A servo lies inside the left wing of an unmanned aircraft and is reached from below. This cover closes the opening. Datum: the servo's output axis in the plane of its arm, x outboard along the flap's hinge, y aft, in mm.

- Opening: x -46.4 to 13.4, y -42.4 to 46.4, corner radius 7.4, in a curved skin 1.2 thick.
- M2 threads at (-39, 39), (-11, 39), (-39, -35) and (6, -35), in a printed frame. Hole patterns may differ by 0.4. The threads' faces lie 1.6 inside the skin's inner face, each at the bottom of a recess 7.6 across.
- The arm is 12 long, points down and swings 40° each way. A rod with a clevis 6 across runs aft from it and leaves the wing. The clevis pin's head reaches x 5.
- The outside must be flush for the airflow. Suction is about 6 N.
- It comes off for service.

40 a year.

With only 6 N of suction, fit matters more than strength. The cover continues a curved skin, so I print it in PA12 powder, 1.2 mm thick like the skin, and paint it. It leaves a 0.4 mm seam all round.

Five M2 pan-head screws hold it. Countersunk heads would centre themselves and fight the 0.4 mm scatter between the two hole patterns. Flat seats let the screws shift in 2.6 mm holes. Each hole has a 7 mm boss inside the cover, with a 4.8 mm counterbore and a 1.2 mm floor. A head 1.6 mm high then ends flush with the outside.

The arm moves in a slot 10.6 mm wide and 43 mm long, set off-centre to clear the pin's head by 0.8 mm. From there a 7 mm slot runs out through the rear edge. The cover can therefore be taken off without undoing the rod.

The fifth screw, at (8, 39), is there for the strip outboard of the slot, a tongue 7.2 mm wide and 59 mm long. With no screw at its rear end, the suction, 6 N / (59 × 88 mm) = 0.0012 N/mm², bends that end out by about 1.5 × 0.0012 × 59⁴ / (1700 × 1.2³) = 7 mm. Held 52 mm from its root, the tongue bows by only about 0.065 × 0.0012 × 52⁴ / (1700 × 1.2³) = 0.2 mm. The frame has no thread there, so I ask its designer for a fifth M2 thread at (8, 39), its face 1.6 mm inside the skin's inner face and in a 7.6 mm recess, like the other four.

The model, in FreeCAD:

```python
"""Left servo cover, drawn in its place in the aircraft: x runs from the centreline toward the left wing tip,
y aft from the nose, z up from the plane of the leading edge. servo_plan lays the brief's x and y there."""

import math
import FreeCAD as App
import Part
from FreeCAD import Vector

skin = 1.2
glue_line, land = 0.19, 0.4  # between the skins; the upper one's edges are faced flat by so much
seam_x = 700  # where the winglets join
root_edge, kink_x, edge_sweep = 775, 147, 19.5  # trailing edge
camber, reflex = 0.14, 0.8  # reflexed mean line
washout, washout_x, washout_chord = 10, 350, 200  # the trailing edge rises toward the tip
stations = ((0, 0, 68, 61, -0.4), (36, 16, 66, 60, -0.4), (63, 45, 62, 57, -0.35), (90, 85, 56, 52, -0.25), (132, 158, 44, 41, 0), (168, 223, 35, 32, 0.2),
            (192, 260, 31, 28, 0.3), (220, 291, 28, 25, 0.4), (257, 325, 26, 23, 0.45), (330, 390, 24, 21, 0.45), (500, 540, 19, 17, 0.45), (700, 719, 14, 12, 0.45))
spine = ((250, 36, 136, 2.0, 30), (380, 70, 140, 2.0, 32), (480, 77, 104, 2.2, 36), (580, 78, 72, 2.5, 40), (680, 77, 52, 2.9, 36), (775, 75, 41, 3.2, 28))
overrun = 6  # skin that is trimmed off behind the trailing edge
elevon_x = 315
elevon_chord = 56
horn_x = 490
servo_ahead = 90
servo_drop = 2.5
cover_box, cover_screws = (-46, 13, -42, 46), ((-39, 39), (-11, 39), (-39, -35), (6, -35), (8, 39))  # the last holds the tongue outboard of the slot
cover_floor, cover_counterbore = 1.2, 4.8  # the pan heads lie flush, on flat seats
coarse_m2 = 2.6
edge_slope = math.tan(math.radians(edge_sweep))
edge_cos = math.cos(math.radians(edge_sweep))


def fair(rows, column, both=False):
    """A batten through one column of a table; both: mirrored about the centreline."""
    points = [(r[0], r[column]) for r in rows]
    xs, ys = zip(*([(-x, y) for x, y in points[:0:-1]] if both else []), *points)
    steps = [b - a for a, b in zip(xs, xs[1:])]
    rates = [(b - a) / h for a, b, h in zip(ys, ys[1:], steps)]
    carry, bend = [0] * len(xs), [0] * len(xs)
    for i in range(1, len(steps)):
        pivot = 2 * (steps[i - 1] + steps[i]) - steps[i - 1] * carry[i - 1]
        carry[i], bend[i] = steps[i] / pivot, (6 * (rates[i] - rates[i - 1]) - steps[i - 1] * bend[i - 1]) / pivot
    for i in range(len(steps) - 1, 0, -1):
        bend[i] -= carry[i] * bend[i + 1]

    def batten(x):
        i = min(max(sum(k <= x for k in xs) - 1, 0), len(steps) - 1)
        a, b, h = x - xs[i], xs[i + 1] - x, steps[i]
        return (bend[i] * b**3 + bend[i + 1] * a**3) / (6 * h) + (ys[i] / h - bend[i] * h / 6) * b + (ys[i + 1] / h - bend[i + 1] * h / 6) * a
    return batten


def blend(a, b, width):
    """The greater of two heights, with a fillet where they cross."""
    return max(a, b) + max(1 - abs(a - b) / width, 0) ** 3 * width / 6


def spaced(first, last, count):
    return [first + (last - first) * k / count for k in range(count + 1)]


def leading(x):
    return fair(stations, 1, True)(x)


def trailing(x):
    return root_edge + blend(abs(x) - kink_x, 0, 30) * edge_slope


def mean(x, share):
    chord = trailing(x) - leading(x)
    twist = washout * blend(abs(x) - washout_x, 0, washout_x - elevon_x) / (seam_x - washout_x)
    return twist * max(1 - chord * (1 - share) / washout_chord, 0) ** 2 + camber * chord * share * (1 - share) * (reflex - share)


def thickness(x, share, side):
    thinning = fair(stations, 4, True)(x)
    curve = lambda t: math.sqrt(t) * (1 - t) * (1 - thinning * t)
    sunk = land * (2 * share - 1) ** 6 if side > 0 else 0
    return glue_line / 2 - sunk + fair(stations, 2 if side > 0 else 3, True)(x) * curve(share) / curve(1 / 3 - thinning / 8)


def mould(x, y, side):
    """Height of the inside of the upper (side 1) or lower (-1) skin."""
    share = max((y - leading(x)) / (trailing(x) - leading(x)), 0)
    z = mean(x, share) + side * thickness(x, share, side)
    if side > 0 and y > spine[0][0]:
        top, half, fullness, width = (fair(spine, k)(y) for k in (1, 2, 3, 4))
        z = blend(z, top * (1 - (abs(x) / half) ** fullness), width)
    return z


def level(x, y, side, out):
    """Height of the surface that lies so far outside the inside of a skin."""
    z = mould(x, y, side)
    return z + side * out * math.hypot(1, (mould(x + 0.01, y, side) - z) * 100, (mould(x, y + 0.01, side) - z) * 100)


def skin_line(x, side, out, front, back, count):
    """Points of that surface at x, from front to back, closer together toward the leading edge."""
    def spot(at, u):
        y = leading(at) + u * u * (trailing(at) + overrun - leading(at))
        return Vector(at, y, mould(at, y, side))

    root = lambda y: math.sqrt(max(y - leading(x), 3) / (trailing(x) + overrun - leading(x)))
    points = []
    for u in spaced(root(front), root(back), count):
        at = x
        for _ in range(4 if out else 1):
            point = spot(at, u)
            normal = (spot(at + 0.01, u) - point).cross(spot(at, u + 1e-5) - point).normalize() * side
            at = x - out * normal.x
        points.append(Vector(x, point.y + out * normal.y, point.z + out * normal.z))
    return points


def spline(points):
    curve = Part.BSplineCurve()
    curve.interpolate(Points=points, Parameters=spaced(0, 1, len(points) - 1))
    return curve.toShape()


def between(a, b):
    """The wire around two rows of points; a row of two is straight."""
    edges = [spline(row) if len(row) > 2 else Part.makeLine(*row) for row in (a, b[::-1])]
    return Part.Wire([edges[0], Part.makeLine(a[-1], b[-1]), edges[1], Part.makeLine(b[0], a[0])])


def layer(side, outline, outer, inner=None, floor=None, step=6):
    """What lies inside a plan outline between two surfaces of the airframe, or between one and the height floor."""
    box = outline.BoundBox
    sections = []
    for x in spaced(box.XMin - 4, box.XMax + 4, round((box.XLength + 8) / step)):
        a = skin_line(x, side, outer, box.YMin - 4, box.YMax + 4, 12)
        b = skin_line(x, side, inner, box.YMin - 4, box.YMax + 4, 12) if floor is None else [Vector(x, p.y, floor) for p in (a[0], a[-1])]
        sections.append(between(a, b))
    patch = Part.makeLoft(sections, True, False, False, 8)
    return patch.common(outline.translated(Vector(0, 0, -120)).extrude(Vector(0, 0, 240)))


def hinge_y(x):
    return root_edge + (abs(x) - kink_x) * edge_slope - elevon_chord / edge_cos


def hinge_point(x):
    ends = [(mould(e, hinge_y(e), 1) + mould(e, hinge_y(e), -1)) / 2 for e in (washout_x + 20, seam_x - 20)]
    return Vector(x, hinge_y(x), ends[0] + (ends[1] - ends[0]) * (x - washout_x - 20) / (seam_x - washout_x - 40))


hinge_way = (hinge_point(seam_x) - hinge_point(elevon_x)).normalize()
hinge = App.Placement(hinge_point(horn_x), App.Rotation(hinge_way, Vector(), Vector(0, 0, 1), "XZY"))
servo_seat = hinge.multVec(Vector(0, -servo_ahead, -servo_drop))
servo_plan = App.Placement(Vector(servo_seat.x, servo_seat.y, 0), App.Rotation(Vector(0, 0, 1), edge_sweep))


def area(x0, x1, y0, y1, r=0):
    """A rectangle on the servo's plan, its corners rounded to r."""
    patch = Part.makePlane(x1 - x0 - 2 * r, y1 - y0 - 2 * r, Vector(x0 + r, y0 + r, 0))
    if r:
        patch = patch.makeOffset2D(r)
    return patch.transformed(servo_plan.toMatrix())


cover_places = [servo_plan.multVec(Vector(x, y, 0)) for x, y in cover_screws]
cover_seats = [level(p.x, p.y, -1, -1.6) for p in cover_places]


def cover_bosses(d):
    return Part.makeCompound([Part.Face(Part.Wire(Part.makeCircle(d / 2, p))) for p in cover_places])


def make_left_servo_cover():
    lid, pads = layer(-1, area(*cover_box, 7), skin, 0, step=12), layer(-1, cover_bosses(7), skin / 2, floor=0, step=12)
    cover = lid.fuse(pads).removeSplitter()
    for place, seat in zip(cover_places, cover_seats):
        cover = cover.cut(Part.makeCylinder(4, 20, Vector(place.x, place.y, seat)))
        cover = cover.cut(Part.makeCylinder(coarse_m2 / 2, 30, Vector(place.x, place.y, -30)))
        cover = cover.cut(Part.makeCylinder(cover_counterbore / 2, 4, Vector(place.x, place.y, seat - cover_floor - 4)))
    for slot in (area(-4.8, 5.8, -13, 30, 2), area(-3.5, 3.5, 0, cover_box[3] + 2)):
        cover = cover.cut(slot.extrude(Vector(0, 0, -30)))
    return cover.removeSplitter()


result = make_left_servo_cover()
Part.show(result)
```
